To focus a telescope, the user turns a rubber knob and the main mirror moves 16 mm along the tube. This part sits between them: it turns in the rear casting and draws an M6 steel screw that can't rotate.

From the casting's outer face, a 12 mm reamed bore runs 13 mm inwards. Moving parts come no nearer than 27 mm inside. Outside, two shims and a 25 N wave spring take up 1.8 mm, held by a 1.1 mm clip for a 9 mm groove. The knob has a 10.4 mm bore, 26 mm long, starting 6 mm out. The screw's end travels between 4 and 20 mm outside the face. The mirror pulls with 20 N, outwards when the telescope points up. No end play may be felt, in frost or heat. We make 4,000 telescopes a year, with one each.

Steel on brass runs smoothly with little grease, so this is turned from C360 brass in one piece.

A flange, 16 mm across and 4 mm thick, bears on the inner end of the bore. When the telescope points up, the mirror's 20 N presses it home. When it points slightly down, the wave spring's 25 N keeps it there, so reversing the knob brings no end play between nut and casting. The spring doesn't act on the M6 thread, whose own slack is up to 0.17 mm at the usual 6H/6g fit. Near the horizon, where friction can outweigh the mirror's pull along the tube, the knob may therefore turn up to a sixth of a turn before the mirror follows. The user takes this up by always finishing in the direction that pushes the mirror forwards. The journal is 11.95 mm in the 12 mm bore, with a groove for the clip just beyond the spring.

The M6 thread is 12 mm long, two diameters, and sits at the flange end. With its 1 mm pitch, the full stroke takes 16 turns. Behind it the bore opens to 6.4 mm, so the screw passes freely. The stem ends 32 mm outside the face, 12 mm beyond the screw's furthest point. It is 11 mm across, a 0.6 mm press fit in the rubber knob.

The part in CadQuery (millimetres):

```python
"""Focus nut. z runs along its axis into the tube; the casting's outer face is at z = BACK, not at 0."""

import cadquery as cq

BACK = -148
FOCUS_D = 12
FOCUS_SEAT = -135
FOCUS_END = -180
FOCUS_KNOB = -154
FOCUS_KNURL = 11
SHIM_T, WAVE_H = 0.5, 0.8
FOCUS_SHIMS = (BACK - SHIM_T, BACK - 2 * SHIM_T - WAVE_H)


def turned(points):
    """A profile of (r, z) revolved about z."""
    return cq.Workplane("XZ").polyline(points).close().revolve(360, (0, 0, 0), (0, 1, 0))


def ring(outer, inner, z0, z1):
    return cq.Workplane("XY", origin=(0, 0, z0)).circle(outer / 2).circle(inner / 2).extrude(z1 - z0)


FOCUS_TOP, FOCUS_GROOVE = FOCUS_SEAT + 4, (9, FOCUS_SHIMS[1] - 1.1, FOCUS_SHIMS[1] + 0.05)
FOCUS_NUT = [(FOCUS_KNURL / 2 - 0.5, FOCUS_END), (FOCUS_KNURL / 2, FOCUS_END + 0.5), (FOCUS_KNURL / 2, FOCUS_KNOB),
             (FOCUS_D / 2 - 0.025, FOCUS_KNOB), (FOCUS_D / 2 - 0.025, FOCUS_SEAT), (8, FOCUS_SEAT), (8, FOCUS_TOP)]
FOCUS_THREAD_END = FOCUS_TOP - 12

nut = turned([*FOCUS_NUT, (3, FOCUS_TOP), (3, FOCUS_THREAD_END), (3.2, FOCUS_THREAD_END), (3.2, FOCUS_END)])
nut = nut.cut(ring(FOCUS_D + 1, *FOCUS_GROOVE))

result = nut
```
